A toothed belt needs a fixed axle for its idler roller, and a way to set the tension with ordinary spanners.

The roller hangs below a deck. Measure down from the deck's underside: the roller reaches from 2.5 to 29.5 mm and runs on two 6801 bearings (12 × 21 × 5 mm), one at each end. The deck is 10 mm thick and has one M5 thread, 2 mm to the side of the roller's nominal axis, along the belt's run. The belt's back bears on the roller and bends through 42° there. The belt must be taken up or let out by at least 1 mm. There is free room below the roller to 45 mm.

The belt presses on the roller with about 100 N. The setting must hold under engine vibration. One per machine, 100 machines a year.

With a single thread beside the roller's axis, the simplest adjuster is an eccentric. The stud's 5.3 mm screw hole is 2 mm off centre, so turning the stud about its screw swings the roller and changes the belt path by about 1.4 mm either way. Tightening the screw clamps the stud's end to the deck, and friction holds the setting. No slot or second screw is needed.

The body is 12 mm for the bearings. Beside the hole its wall is only 6 − 2 − 2.65 = 1.35 mm, so I use 7075 rather than a softer alloy. A 14.5 mm step bears on the lower inner ring without touching the outer one. Upward only their fit holds the rings, so the body is k5 after anodising and they are pressed on; a loose roller could creep up to the deck. Below it an 18 mm head has two flats, 16 mm apart, for a spanner.

The stud is turned; flats and hole are then milled, and it is anodised.

CAD program (build123d, mm):

```python
"""Idler stud. An eccentric: turned by its flats about its screw, it takes up or lets out 1.4 of belt, and the screw clamps it to the deck."""

import math
from build123d import *

Z = Vector(0, 0, 1)
SIDES = (1, -1)


def sin(degrees):
    return math.sin(math.radians(degrees))


def cos(degrees):
    return math.cos(math.radians(degrees))


BEARING = {"688": (8, 16, 5), "6800": (10, 19, 5), "6801": (12, 21, 5), "6000": (10, 26, 8), "6001": (12, 28, 8),
           "6002": (15, 32, 9), "6807": (35, 47, 7)}  # bore, outside, width
BELT_Z = 508
IDLER_W = 27
IDLER_THROW = 2
LOWER_DECK_Z = 524


def rounded(points, radii, closed):
    """A wire through points, each corner rounded by its radius."""
    edges, corners = [], []
    for k, (p, r) in enumerate(zip(points, radii)):
        if not r or not closed and k in (0, len(points) - 1):
            corners.append((p, None, p))
            continue
        a, b = (points[k - 1] - p).normalized(), (points[(k + 1) % len(points)] - p).normalized()
        half = a.get_angle(b) / 2
        reach = r * cos(half) / sin(half)
        corners.append((p + a * reach, p + (a + b).normalized() * (r / sin(half) - r), p + b * reach))
    for k, (start, middle, end) in enumerate(corners):
        if middle is not None:
            edges.append(Edge.make_three_point_arc(start, middle, end))
        if (closed or k < len(corners) - 1) and (corners[(k + 1) % len(corners)][0] - end).length > 1e-6:
            edges.append(Edge.make_line(end, corners[(k + 1) % len(corners)][0]))
    return Wire(edges)


def outline(corners, radius=0, plane=Plane.XY):
    """A face from corners (x, y) or (x, y, own radius); it looks along the plane's normal."""
    if sum(a[0] * b[1] - b[0] * a[1] for a, b in zip(corners, [*corners[1:], corners[0]])) < 0:
        corners = corners[::-1]
    return plane * Face(rounded([Vector(c[0], c[1]) for c in corners], [c[2] if len(c) > 2 else radius for c in corners], True))


def edged(profile):
    """A lathe profile of (diameter, z) or (diameter, z, chamfer), with the chamfers drawn out. It starts and ends on a face."""
    points = []
    for k, (d, z, *chamfered) in enumerate(profile):
        if not chamfered:
            points.append((d, z))
            continue
        c = chamfered[0]  # negative in a bore
        for other in (k - 1, k + 1):
            if 0 <= other < len(profile):
                way = Vector((profile[other][0] - d) / 2, profile[other][1] - z).normalized() * abs(c)
                points.append((d + 2 * way.X, z + way.Y))
            else:
                points.append((d - 2 * c, z))
    return points


def turning(outside, inside=None):
    """Half the section of a turned piece, to revolve about z."""
    outer = edged(outside)
    inner = edged(inside) if inside else [(0, outer[0][1]), (0, outer[-1][1])]
    points = [(d / 2, z) for d, z in outer + inner[::-1]]
    return outline([p for p, q in zip(points, points[1:] + points[:1]) if p != q], plane=Plane.XZ)


def block(xs, ys, zs, mode=Mode.ADD):
    add(Solid.make_box(abs(xs[1] - xs[0]), abs(ys[1] - ys[0]), abs(zs[1] - zs[0]), Plane((min(xs), min(ys), min(zs)))), mode=mode)


def drill(d, depth, points, way=Z):
    """Holes from points on a face that looks along way."""
    add([Solid.make_cylinder(d / 2, depth, Plane(Vector(p), z_dir=-way)) for p in points], mode=Mode.SUBTRACT)


IDLER_BEARING = BEARING["6801"]
IDLER_FOOT = BELT_Z - IDLER_W / 2 - LOWER_DECK_Z
STUD_END, STUD_FLATS = IDLER_FOOT - 6, 16
IDLER_STUD = [(18, STUD_END, 0.3), (18, IDLER_FOOT - 1), (14.5, IDLER_FOOT - 1), (14.5, IDLER_FOOT), (IDLER_BEARING[0], IDLER_FOOT), (IDLER_BEARING[0], 0, 0.3)]

with BuildPart() as stud:
    revolve(turning(IDLER_STUD), Axis.Z)
    for s in SIDES:
        block((-10, 10), (s * STUD_FLATS / 2, s * 10), (STUD_END, IDLER_FOOT), Mode.SUBTRACT)
    drill(5.3, -STUD_END, [(IDLER_THROW, 0)])

result = stud.part
```
